Moving half of a drone arm's folding joint. Datum: x outward from the butting face, y towards the hinge, z along the hinge pin.

- Holds a 35 mm arm tube from x = 9 to 62, removable, clocked by a 4 mm cross bolt along z at x = 40.
- Hinge: 6 mm pin at (0, 25) in bronze bushes, 8 mm outside, with 1 mm flanges. The fixed half's fork is 17.2 mm wide inside, and its back wall stands at x = -7. The arm folds 90 degrees and must stop there.
- Clamping lever: turns on a 4 mm pin at (22, -30.3); its fork is 9.2 mm wide inside. The pin takes 580 N. The fixed half's lug for the lever's links reaches over to x = 13, from y = -24.5 outward.
- A 5 mm catch bolt in the lever, axis y = -29.8, tip at x = 31.5, needs something to hook behind.
- A 10 mm harness passes through.
- Rotor lift: 120 N at x = 408, midway between -y and +z, so that it shuts the joint.

1,200 a year, used outdoors.

Lift puts 120 N x 408 mm = 49 N m on the butting face, and thin lugs carry the pins, so I mill this from 7075 and anodise it.

The body is a 41 mm sleeve with a 35.1 mm bore, 53 mm deep. Its 9 mm floor has a 27 mm hole for the harness. Two flats, 40 mm apart, seat the cross bolt. A 1.5 mm slit and an M4 pinch screw at x = 53 close the sleeve on the tube, and the tube still comes out for repair.

On the hinge side a 15 mm tongue fills the fork together with the two bush flanges, leaving 0.2 mm. Its heel meets the fork's back wall at 90 degrees.

On the other side a 9 mm lug fits the lever's fork and grips the pin in a 3.98 mm hole. The lug runs on into a ledge that ends at x = 34, so the catch bolt engages by 2.5 mm. All pin holes run along z and are reamed in one set-up.

CAD program (FreeCAD, mm):

```python
"""Outer socket. On the arm tube: the hinge's tongue with its heel, and the lever's lug with the safety catch's ledge; a bevel at the butting face clears the catch bolt's thumb peg when the lever is open."""

import math
import FreeCAD as App
import Part
from FreeCAD import Vector

DOWN = Vector(0, 0, -1)
BOTH = (1, -1)
CLEAR = {3: 3.4, 4: 4.5}  # clearance holes
LEAD_IN = 0.5
TUBE_D = 35
TUBE_BORE = TUBE_D + 0.1
SLEEVE_D, SLEEVE_FLATS = 41, 40  # outside diameter, and across the flats
CROSS_BOLT_D = 4  # a ground shoulder in reamed holes: each socket is clocked within 0.2 degrees, and the leads slide past no thread
SOCKET_L, SOCKET_FLOOR, CABLE_WAY = 62, 9, 27
CROSS_BOLT_X = 40
RIB_BLEND, LAND = 6.5, 21
HINGE_Y = 25
LUG_R = 7
TONGUE_R = 6
TONGUE_HALF = 7.5
FORK_ROOT = 15.5
BUSH_D = 8
BUSH_FLANGE = 1
OUTER_STEP = 36
EAR_HALF, EAR_Y, EAR_L, PINCH, PINCH_SEAT = 6, 28, 18, (53, 23.5), 7.5
SLIT_W, SLIT_SAW, SLIT_END = 1.5, 50, (44, 41)  # the last: the saw's centre where it stops
LEVER_PIVOT = (22, -30.3)
LEVER_LUG_HALF = 4.5
LEVER_EYE = 4.5
FOOT_LUG_END = 13
SAFETY_Y = -29.8
SAFETY_D = 5
LEDGE_ROOT, LEDGE_END, LEDGE_Y = 29, 34, SAFETY_Y - SAFETY_D / 2 - 0.1
DOWEL_HOLE = 3.98


def sink(part, bores):
    """Holes in the part that is being built. A thread stands at its major diameter."""
    for at, along, d, depth in bores:
        part = part.cut(Part.makeCylinder(d / 2, depth, at, along))
    return part


def lead_in(part, at, along, d):
    """The chamfer at the mouth of a bore."""
    return part.cut(Part.makeCone(d / 2 + LEAD_IN, d / 2 - LEAD_IN, 2 * LEAD_IN, at, along))


def across(at, along, d, width):
    """A hole right through a section of that width, whose middle is at."""
    return at - along * (width / 2), along, d, width


def blend(prism, radius, where):
    """Rounds the upright edges of a prism that stands astride the XY plane."""
    upright = [e for e in prism.Edges if abs(e.CenterOfMass.z) < 0.01]
    return prism.makeFillet(radius, [e for e in upright if where(e.CenterOfMass.x, e.CenterOfMass.y)])


def sleeve_section(hinge_rib=None, lever_rib=None):
    """The round sleeve with two flats for its cross bolt. A rib is (half width, reach) toward +y or -y."""
    r, flat_z = SLEEVE_D / 2, SLEEVE_FLATS / 2
    flat_y = math.sqrt(r**2 - flat_z**2)
    edges = [Part.makeLine(Vector(0, -flat_y, up * flat_z), Vector(0, flat_y, up * flat_z)) for up in BOTH]
    for side, rib in zip(BOTH, (hinge_rib, lever_rib)):
        if not rib:
            edges.append(Part.Arc(Vector(0, side * flat_y, -flat_z), Vector(0, side * r, 0), Vector(0, side * flat_y, flat_z)).toShape())
            continue
        half, reach = rib
        for up in BOTH:
            flat_end = Vector(0, side * flat_y, up * flat_z)
            centre_y = math.sqrt((r + RIB_BLEND)**2 - (half + RIB_BLEND)**2)
            centre = Vector(0, side * centre_y, up * (half + RIB_BLEND))
            on_sleeve = centre * (r / (r + RIB_BLEND))
            on_rib = Vector(0, side * centre_y, up * half)
            sleeve_middle = (flat_end + on_sleeve).normalize() * r
            blend_middle = centre + (on_sleeve + on_rib - centre * 2).normalize() * RIB_BLEND
            edges += [
                Part.Arc(flat_end, sleeve_middle, on_sleeve).toShape(),
                Part.Arc(on_sleeve, blend_middle, on_rib).toShape(),
                Part.makeLine(on_rib, Vector(0, side * reach, up * half)),
            ]
        edges.append(Part.makeLine(Vector(0, side * reach, -half), Vector(0, side * reach, half)))
    return Part.Face(Part.Wire(Part.sortEdges(edges)[0]))


HEEL_Y = HINGE_Y + LUG_R


def socket_bores(side):
    """Cross bolt and pinch screw of the socket on that side of the butting faces."""
    x, y = side * PINCH[0], PINCH[1]
    return [
        across(Vector(side * CROSS_BOLT_X, 0, 0), DOWN, CROSS_BOLT_D, SLEEVE_FLATS),
        (Vector(x, y, SLEEVE_D / 2), DOWN, PINCH_SEAT, SLEEVE_D / 2 - EAR_HALF),
        (Vector(x, y, EAR_HALF), DOWN, CLEAR[4], EAR_HALF),
        (Vector(x, y, 0), DOWN, 4, 2 * EAR_HALF),
    ]


def socket_body(side, step, lug_section, plan):
    """Sleeve, ribs, tube bore and pinch clamp, which both sockets share; plan is their outline seen along the pins."""
    at_step = Vector(side * step, 0, 0)
    clamp = sleeve_section((EAR_HALF, EAR_Y)).translated(at_step).extrude(Vector(side * (SOCKET_L - step), 0, 0))
    lug = lug_section.translated(at_step).extrude(Vector(-side * (step + FOOT_LUG_END), 0, 0))
    socket = clamp.fuse(lug).removeSplitter().common(plan)
    mouth, inward = Vector(side * SOCKET_L, 0, 0), Vector(-side, 0, 0)
    socket = sink(socket, [(mouth, inward, TUBE_BORE, SOCKET_L - SOCKET_FLOOR), (mouth, inward, CABLE_WAY, SOCKET_L), *socket_bores(side)])
    socket = lead_in(socket, mouth, inward, TUBE_BORE)
    socket = lead_in(socket, Vector(0, 0, 0), Vector(side, 0, 0), CABLE_WAY)
    x, y, r, z = SLIT_END[0], SLIT_END[1], SLIT_SAW / 2, -SLIT_W / 2
    top, bottom = Vector(side * x, y + r, z), Vector(side * x, y - r, z)
    end = Part.Arc(top, Vector(side * (x - r), y, z), bottom).toShape()
    sides = Part.makePolygon([bottom, Vector(side * (SOCKET_L + r), y - r, z), Vector(side * (SOCKET_L + r), y + r, z), top])
    slit = Part.Face(Part.Wire([end, *sides.Edges])).extrude(Vector(0, 0, SLIT_W))
    return socket.cut(slit).removeSplitter()


BUSH_MOUTHS = [(Vector(0, HINGE_Y, side * TONGUE_HALF), Vector(0, 0, -side)) for side in BOTH]  # chamfered for the flanges' bends

ear, (x, y) = SOCKET_L - EAR_L, LEVER_PIVOT
outline = [(0, 2 - LAND), (8, -LAND), (FOOT_LUG_END + 1, -LAND), (x - 4, y - LEVER_EYE), (LEDGE_END - 1, y - LEVER_EYE), (LEDGE_END, LEDGE_Y), (LEDGE_ROOT, LEDGE_Y), (LEDGE_ROOT, -LAND), (SOCKET_L, -LAND), (SOCKET_L, EAR_Y),
           (ear + 2, EAR_Y), (ear - 4, LAND), (26, LAND), (13, HEEL_Y), (-TONGUE_R, HEEL_Y), (-TONGUE_R, HINGE_Y - TONGUE_R), (0, HINGE_Y - TONGUE_R)]
plan = Part.Face(Part.makePolygon([Vector(u, v, -SLEEVE_D) for u, v in outline + outline[:1]])).extrude(Vector(0, 0, 2 * SLEEVE_D))
plan = blend(plan, 4.5, lambda u, v: 0 < u < ear and abs(abs(v) - LAND) < 0.01 or u < x and v < y)
plan = blend(plan, 2.2, lambda u, v: math.hypot(u - LEDGE_ROOT, v - LEDGE_Y) < 0.01)
plan = blend(plan, TONGUE_R, lambda u, v: abs(u + TONGUE_R) < 0.01 and v > HINGE_Y + 2)
plan = blend(plan, 1.5, lambda u, v: abs(u + TONGUE_R) < 0.01 and v < HINGE_Y - 1)

socket = socket_body(1, OUTER_STEP, sleeve_section((TONGUE_HALF, HEEL_Y + 1), (LEVER_LUG_HALF, 1 + LEVER_EYE - y)), plan)
for z in (TONGUE_HALF, -TONGUE_HALF - 20):  # room for the fork
    room = Part.makeBox(3 * LUG_R, 30, 20, Vector(LUG_R + 0.5 - 3 * LUG_R, FORK_ROOT, z))
    room = room.makeFillet(2.2, [e for e in room.Edges if abs(e.BoundBox.XLength - 3 * LUG_R) < 0.01])
    socket = socket.cut(room)
socket = sink(socket, [across(Vector(0, HINGE_Y, 0), DOWN, BUSH_D, SLEEVE_D), across(Vector(x, y, 0), DOWN, DOWEL_HOLE, SLEEVE_D)])
for at, along in BUSH_MOUTHS:
    socket = lead_in(socket, at, along, BUSH_D + BUSH_FLANGE)

result = socket.removeSplitter()
Part.show(result)
```
